Under a small underwater vehicle we need a chassis plate that joins its two skids to the hull. Yearly need: 200.

Measure from its bow end, along the vehicle.

- **Hull rings:** the plate fits between two ring tabs, 194 mm apart and 38 mm wide, each with two M4 screws 18 mm apart, entering lengthwise.
- **Skids:** inner faces 101 mm apart, three M4 screws each, entering sideways at 44, 97 and 150 mm.
- **Tow strap:** underneath, two M5 screws on the centre line at 171 and 186 mm; its eye is pulled upward at 249.5 mm with up to 250 N.
- **Above:** the hull, 10 mm over the line of the M4 screws.

Users also want to hang small instruments below with M3 screws, in several places. Set down hard, the vehicle puts 230 N on the skids. It works in salt water and should be light.

M4 screws enter its edges, so the plate must be thick enough to thread there. I take 8 mm 6061-T6, which leaves 2 mm above and below each thread. The outline is cut by laser; both ends are then milled to 194 mm, so that the ring tabs are not bent when tightened. Black anodising follows.

The middle is 101 mm wide to meet the skids, and tongues of 34 mm run out to the tabs.

A pocket of 72 x 104 mm, 6 mm deep from above, takes out about 120 g. Its 2 mm floor leaves metal for instrument screws, and 14.5 mm of full thickness stays on each side for the skid screws.

Those two sides carry the bending. The strap's pull is their worst case: 250 x 55.5 x 164 / 194 = 11,700 N mm at the pocket's stern edge, and 11,700 / (29 x 8² / 6) = 38 MPa. The tow strap's holes lie behind the pocket, in solid plate. Twenty-one 3.4 mm holes take the instruments.

The model, in FreeCAD:

```python
"""Skid plate. Its y runs aft from 4 mm behind the bow end, so that each y is 4 less than the brief's measure; z runs up from the middle of its thickness."""

import FreeCAD as App
import Part
from FreeCAD import Vector

hull_l = 186
dome_flange = 4
tab_w = 38
tab_screw_x = 9
m3_hole = 3.4
strap_screw_y = (167, 182)
skid_x = 57
skid_t = 13
skid_plate_t = 8
skid_plate_y = (24, 162)
skid_screw_y = (40, 93, 146)
skid_pocket, skid_pocket_y, skid_pocket_corner, skid_floor = (72, 104), 108, 12, 2
accessory_y, accessory_pitch, accessory_count = 35, 16, 7  # holes for accessories along the keel
accessory_x, accessory_pairs_y = 9, (16, 35, 43, 115, 123, 140, 170)  # and beside it


def tapped(at, along, d, pitch, thread, depth):
    """The room of a blind tapped hole: the thread, the core hole beyond it and the drill's point."""
    core = d - pitch
    at, along = Vector(*at), Vector(*along)
    room = Part.makeCylinder(d / 2, thread, at, along)
    return room.multiFuse([
        Part.makeCylinder(core / 2, depth - thread, at + along * thread, along),
        Part.makeCone(core / 2, 0, 0.3 * core, at + along * depth, along),
    ])


def upright_edges(shape):
    return [e for e in shape.Edges if abs(e.Vertexes[0].Z - e.Vertexes[-1].Z) > 1]


skid_inside = skid_x - skid_t / 2
plate_ends = (-dome_flange, hull_l + dome_flange)


def skid_plate_blank():
    (front, back), (fore, aft), tongue = plate_ends, skid_plate_y, tab_w / 2 - 2
    half = [(tongue, front), (tongue, front + 12), (skid_inside, fore), (skid_inside, aft), (tongue, back - 12), (tongue, back)]
    points = [Vector(x, y, -skid_plate_t / 2) for x, y in half + [(-x, y) for x, y in half[::-1]]]
    outline = Part.Face(Part.makePolygon(points + points[:1]))
    blank = outline.extrude(Vector(0, 0, skid_plate_t))
    corners = [e for e in upright_edges(blank) if front + 1 < e.CenterOfMass.y < back - 1]
    return blank.makeFillet(8, corners)


def skid_plate_pocket():
    w, l = skid_pocket
    hollow = Part.makeBox(w, l, skid_plate_t - skid_floor, Vector(-w / 2, skid_pocket_y - l / 2, skid_floor - skid_plate_t / 2))
    return hollow.makeFillet(skid_pocket_corner, upright_edges(hollow))


def hole(x, y, d):
    return Part.makeCylinder(d / 2, skid_plate_t + 2, Vector(x, y, -skid_plate_t / 2 - 1))


PLATE_TAPS = [((x, y, 0), (0, way, 0)) for y, way in zip(plate_ends, (1, -1)) for x in (-tab_screw_x, tab_screw_x)] + [((s * skid_inside, y, 0), (-s, 0, 0)) for s in (-1, 1) for y in skid_screw_y]
ACCESSORY_HOLES = [(0, accessory_y + k * accessory_pitch) for k in range(accessory_count)] + [(x, y) for y in accessory_pairs_y for x in (-accessory_x, accessory_x)]

plate = skid_plate_blank().cut(skid_plate_pocket())
plate = plate.cut([tapped(at, along, 4, 0.7, 9, 12) for at, along in PLATE_TAPS])
plate = plate.cut([hole(x, y, m3_hole) for x, y in ACCESSORY_HOLES])
plate = plate.cut([hole(0, y, 5) for y in strap_screw_y])

result = plate.removeSplitter()
Part.show(result)
```
